Electrolyser cells are stacked in series. This plate parts two neighbours: hydrogen above it, water and oxygen below. Positions are from the stack's axis, x right, y back, in mm.

- It closes the cells' frames, 85 square with corners cut 8 × 45°.
- 46 A crosses it over 46 × 50.
- Hydrogen at proof, 3.75 MPa, and a contact pad, up to 3.3 MPa, press it onto ribs with 1 mm gaps.
- Insulating sleeves, 7 outside: 35.5 out, 14 either side of each centre line; also (±33.5, ±33.5).
- Manifolds: water (±34.5, 0), sealed by O-rings of 8 bore; hydrogen (0, -34.5), 4 bore.
- A voltage monitor's contacts, for 2.8 × 0.5 tabs with a detent 1.6 from the tip, reach in diagonally at both front corners. Tabs may end 59 from the axis.
- A jig's key bar takes a notch 4 wide and 1.5 deep in the back edge, at x = 24.
- Warm deionised water, 75 °C.
- 6,600 a year.

The monitor's contacts take 0.5 mm tabs, so a plate 0.5 mm thick can carry them in one piece. It is also strong enough: over a 1 mm gap between ribs it sees 7.05 × 1² / (2 × 0.5²) = 14 MPa, far below the yield of titanium grade 2.

Titanium withstands the oxygen side, but its oxide resists current, so the plate is sputtered with gold.

The outline follows the frames. In the room left by their cut front corners stand two tabs, 2.8 mm wide and 4 long, which end 58.4 mm from the axis. Each has a 1.3 mm detent hole.

Twelve 7.4 mm holes pass the sleeves. The manifold holes are 7.5 and 3.5 mm, each 0.5 mm smaller than its O-ring's bore, so the rings bear on whole metal. A notch 4 mm wide and 1.5 deep fits the key bar. It is off centre, so a plate can't go on turned or upside down.

At 6,600 a year, stamping pays. The tabs are pierced first; the other holes and the outline follow in one stroke, which keeps the plate flat.

The part in build123d (millimetres):

```python
"""Bipolar plate."""

from math import sqrt
from build123d import *

SIDE = 85
CORNER_CUT = 8  # bipolar plates and frames, at 45 degrees
CUT_R = 0.5  # corners of stamped and moulded outlines
KEY_ASIDE, KEY_W, KEY_DEPTH = 24, 4, 1.5  # a notch in the back of every layer runs on the stacking jig's key bar: none goes on turned or upside down
ROD_OUT, ROD_ASIDE = 35.5, 14  # two along each side
ROD_CORNER = 33.5  # two on each diagonal
SLEEVE_HOLE = 7.4
PLATE_T = 0.5
WATER_IN, WATER_OUT, HYDROGEN = 0, 180, 270
WATER = (WATER_IN, WATER_OUT)
WAY_OUT, WATER_WAY_D, GAS_WAY_D = 34.5, 7.5, 3.5  # manifolds
TAB_W, TAB_L, TAB_R = 2.8, 4, 1  # cell voltage tabs for 2.8 push-on connectors: DIN 46244 in width and thickness, but shorter, as they must end within 59 of the stack's axis
TAB_HOLE, TAB_HOLE_BACK = 1.3, 1.6  # detent hole, and its centre from the tip
TAB_ROOT = (SIDE - CORNER_CUT) / sqrt(2)
TAB_ANGLES = (225, 315)
QUARTERS = (0, 90, 180, 270)


def around(angles, out, aside=0, z=0):
    """Places at these angles about the stack's axis, each with its x pointing outward."""
    return [Rot(0, 0, angle) * Pos(out, aside, z) for angle in angles]


RODS = [*around(QUARTERS, ROD_OUT, -ROD_ASIDE), *around(QUARTERS, ROD_OUT, ROD_ASIDE), *(place * Rot(0, 0, 45) for place in around(QUARTERS, ROD_CORNER, ROD_CORNER))]
WATER_WAYS, GAS_WAY = around(WATER, WAY_OUT), around([HYDROGEN], WAY_OUT)[0]


def pack_outline(water_d=WATER_WAY_D, gas_d=GAS_WAY_D):
    """The pack's square, with cut corners, key notch, sleeve holes and manifolds."""
    with BuildSketch() as outline:
        Rectangle(SIDE, SIDE)
        chamfer(outline.vertices(), CORNER_CUT)
        with Locations((KEY_ASIDE, SIDE / 2)):
            Rectangle(KEY_W, 2 * KEY_DEPTH, mode=Mode.SUBTRACT)
        fillet(outline.vertices(), CUT_R)
        for places, d in ((RODS, SLEEVE_HOLE), (WATER_WAYS, water_d), ([GAS_WAY], gas_d)):
            with Locations(*places):
                Circle(d / 2, mode=Mode.SUBTRACT)
    return outline.sketch


with BuildPart() as plate:
    with BuildSketch() as outline:
        add(pack_outline())
        with Locations(*around(TAB_ANGLES, TAB_ROOT + TAB_L)):
            RectangleRounded(TAB_L + 2 * TAB_R, TAB_W, TAB_R, align=(Align.MAX, Align.CENTER))
        for root in around(TAB_ANGLES, TAB_ROOT):
            fillet(outline.vertices().sort_by_distance(root.position)[:2], CUT_R)
        with Locations(*around(TAB_ANGLES, TAB_ROOT + TAB_L - TAB_HOLE_BACK)):
            Circle(TAB_HOLE / 2, mode=Mode.SUBTRACT)
    extrude(amount=PLATE_T)

result = plate.part
```
